When a rubber track goes slack, its upper run sags onto the edges of the two 4 mm side plates beneath it. This part must catch it first. Each of the two track units needs one on the inner face of either plate: 80 a year.

Datum: the inner face of the taut track, measured from where it leaves the sprocket. The sprocket has a radius of 54 mm and its centre is 54 below that point. The next wheel, radius 46, touches the track 375 mm further on. The plate's edge lies 5 to 7 mm below the track, from 35 to 261 mm along. The plates are 90 mm apart. The track's guide horns hang 16 mm down, within 18 mm of its middle.

The slack run weighs about 7 N and passes at 0.72 m/s, wet and gritty. The plate can be drilled or studded.

The load is only about 3.5 N a rail, so wear and friction decide. Acetal slides on wet rubber without lubricant and does not rust. The shape is flat, so I laser-cut it from 8 mm sheet.

The top face lies 2.5 mm under the taut track. At its set tension of 150 N the run sags 7 × 375 / (8 × 150) = 2.2 mm and just clears it at rest, while a slack one lands there before it reaches the plate's edge at 5 mm. Driving hard in reverse slackens this run, so even a well-set track then rides on the rail. The rail is 200 mm long and starts 60 mm from the sprocket, which leaves it clear of the sprocket's rim. Both ends ramp down 6 mm over 16, with a 20 mm radius at the top, so that the track's links ride up instead of catching. This also lets the rail work in both directions.

At 8 mm thick against a plate, it stays 19 mm away from the guide horns. Two 5.5 mm holes, 140 mm apart and 14.5 below the top face, take M5 studs. The rail is 22 mm high, so the nuts sit well below the track.

The part in build123d (millimetres):

```python
"""Front slide rail. x = 0 is its middle, 160 mm along from where the track leaves the sprocket."""

import math
from functools import cache
from build123d import *

def sin(degrees):
    return math.sin(math.radians(degrees))


def tan(degrees):
    return math.tan(math.radians(degrees))


def both(*points):
    """Points and their mirror images across x = 0."""
    return [(side * x, *rest) for x, *rest in points for side in (SIDES if x else (1,))]


SIDES = (1, -1)
CLEAR = {3: 3.4, 4: 4.5, 5: 5.5, 6: 6.6, 8: 9}
SLIDE_RAILS = {"Front slide rail": (60, 200), "Rear slide rail": (110, 130)}  # under the track's two top runs: start from the wheel ahead, length
SLIDE_T, SLIDE_GAP, SLIDE_H, SLIDE_RAMP, SLIDE_STUD = 8, 2.5, 22, (16, 6), (30, 17)  # the studs: from the rail's end, below the track


def outline(*points):
    """A closed outline through (x, y) or (x, y, corner radius)."""
    v, edges = [Vector(p[:2]) for p in points], []
    ends = []
    for before, p, after, point in zip(v[-1:] + v, v, v[1:] + v[:1], points):
        a, b = (before - p).normalized(), (after - p).normalized()
        radius, half = point[2] if len(point) > 2 else 0, a.get_angle(b) / 2
        ends.append((p + a * (radius / tan(half)), p + b * (radius / tan(half))))
        if radius:
            edges.append(Edge.make_three_point_arc(ends[-1][0], p + (a + b).normalized() * (radius / sin(half) - radius), ends[-1][1]))
    edges += [Edge.make_line(a[1], b[0]) for a, b in zip(ends, ends[1:] + ends[:1])]
    face = Face(Wire(edges))
    return face if face.normal_at().Z > 0 else -face


def drilled(d, points, plane=Plane.XY, depth=None):
    """Through holes at points of a plane; depth limits them to each side of it."""
    with Locations(*(plane.location * Pos(*p) for p in points)):
        Hole(d / 2, depth)


def slide_studs(length):
    return both((length / 2 - SLIDE_STUD[0], -SLIDE_STUD[1]))


def slide_rail(length):
    """Carries a slack track clear of the plate's edge; the taut track lies on y = 0."""
    end, (ramp, drop) = length / 2, SLIDE_RAMP
    half = [(end, -SLIDE_GAP - SLIDE_H, 2), (end, -SLIDE_GAP - drop, 2), (end - ramp, -SLIDE_GAP, 20)]
    with BuildPart() as p:
        extrude(outline(*half, *((-x, *rest) for x, *rest in half[::-1])), SLIDE_T)
        drilled(CLEAR[5], slide_studs(length))
    return p.part


@cache
def make_front_slide_rail():
    return slide_rail(SLIDE_RAILS["Front slide rail"][1])


result = make_front_slide_rail()
```
